- Drives the hollow input shaft of a robot's base gear from a toothed belt.
- Datum: the shaft's end face. Shaft 40 mm outside, 29 mm bore, five M3 threads, 8 mm deep, on a 34.5 mm circle.
- Belt: HTD 5M, 9 mm wide, its middle 5.5 mm beyond the datum. 30 teeth.
- The motor's pulley has rims that guide the belt. The belt already hangs in place when this pulley is pushed in along the axis.
- A tube, 28 mm across, passes through the middle and does not turn with the shaft.
- A motor plate lies 20 mm beyond the datum.
- Up to 5000 rpm and 2.7 N m.
- 800 a year.

A stock pulley has a small bore and a hub; this one must leave a 29 mm hole and sit on the end of a shaft. So it is a ring of 6061, turned, with its grooves and holes milled.

It is 46.6 mm over the teeth. The toothed length is 10 mm, centred on the belt. There are no rims, because the pulley has to slide into the belt's loop.

A 1.5 mm lip reaches over the 40 mm shaft and centres the pulley. The grooves stop 0.5 mm short of the shaft's end. Carried on over the lip, they would leave only 21.2 − 20 = 1.2 mm of wall; uncut, it has 3.3.

Five M3 screws go through the ring into the shaft. At peak they share 2.7 / 0.01725 = 157 N, or 31 N each, which friction carries easily. Between the screw holes and the groove roots 2.2 mm remain.

CAD program (CadQuery, mm):

```python
"""Input pulley 30T."""

import math
import cadquery as cq

CLEAR = {2: 2.2, 3: 3.4, 4: 4.5, 5: 5.5, 6: 6.6, 8: 9.0, 10: 11.0}
SHAFT, BORE, SHAFT_PCD = 40, 29, 34.5
BELT_PITCH, PITCH_LINE, GROOVE_R, TOOTH_R = 5, 0.57, 1.6, 0.5  # HTD 5M: the groove is as deep as both radii together
INPUT_SKIRT = 0.5
INPUT_TOP = 10.5
INPUT_SEAT = 1.5
INPUT_SCREWS = 5


def pitch_radius(teeth):
    return teeth * BELT_PITCH / (2 * math.pi)


def tip_radius(teeth):
    return round(pitch_radius(teeth) - PITCH_LINE, 2)


def turned(point, angle):
    """The point, turned about the origin by an angle in radians."""
    x, y = point
    return x * math.cos(angle) - y * math.sin(angle), x * math.sin(angle) + y * math.cos(angle)


def toothed(sketch, teeth):
    """A pulley's outline, with a tooth on +x: round grooves whose flanks flare into rounded tips."""
    tip, step = tip_radius(teeth), 2 * math.pi / teeth
    root = cq.Vector(tip - TOOTH_R, 0)
    apart = 2 * math.asin((GROOVE_R + TOOTH_R) / 2 / root.x)
    shoulder = cq.Vector(*turned((root.x, 0), apart))
    top = shoulder.normalized() * tip
    flank = root + (shoulder - root).normalized() * GROOVE_R
    corner = shoulder + (top + flank - shoulder * 2).normalized() * TOOTH_R

    # middle and end of each arc, for the groove on +x and the tooth after it
    arcs = [
        ((corner.x, -corner.y), (flank.x, -flank.y)),
        ((root.x - GROOVE_R, 0), (flank.x, flank.y)),
        ((corner.x, corner.y), (top.x, top.y)),
        (turned((tip, 0), step / 2), turned((top.x, -top.y), step)),
    ]
    sketch = sketch.moveTo(*turned((top.x, -top.y), step / 2))
    for k in range(teeth):
        angle = (k + 0.5) * step
        for middle, end in arcs:
            sketch = sketch.threePointArc(turned(middle, angle), turned(end, angle))
    return sketch.close()


teeth = 30
tip, r, shaft = tip_radius(teeth), BORE / 2, SHAFT / 2

body = (
    cq.Workplane("XZ")
    .polyline([
        (tip, -INPUT_SEAT), (tip, INPUT_TOP - 0.3), (tip - 0.3, INPUT_TOP),
        (r, INPUT_TOP), (r, 0), (shaft, 0), (shaft, 0.3 - INPUT_SEAT), (shaft + 0.3, -INPUT_SEAT),
    ])
    .close()
    .revolve(360, (0, 0), (0, 1))
)

grooves = toothed(
    cq.Workplane("XY", origin=(0, 0, INPUT_SKIRT)).circle(tip + 1), teeth
).extrude(INPUT_TOP)

result = (
    body.cut(grooves)
    .faces(">Z")
    .workplane(origin=(0, 0, INPUT_TOP))
    .polarArray(SHAFT_PCD / 2, 0, 360, INPUT_SCREWS)
    .hole(CLEAR[3])
)
```
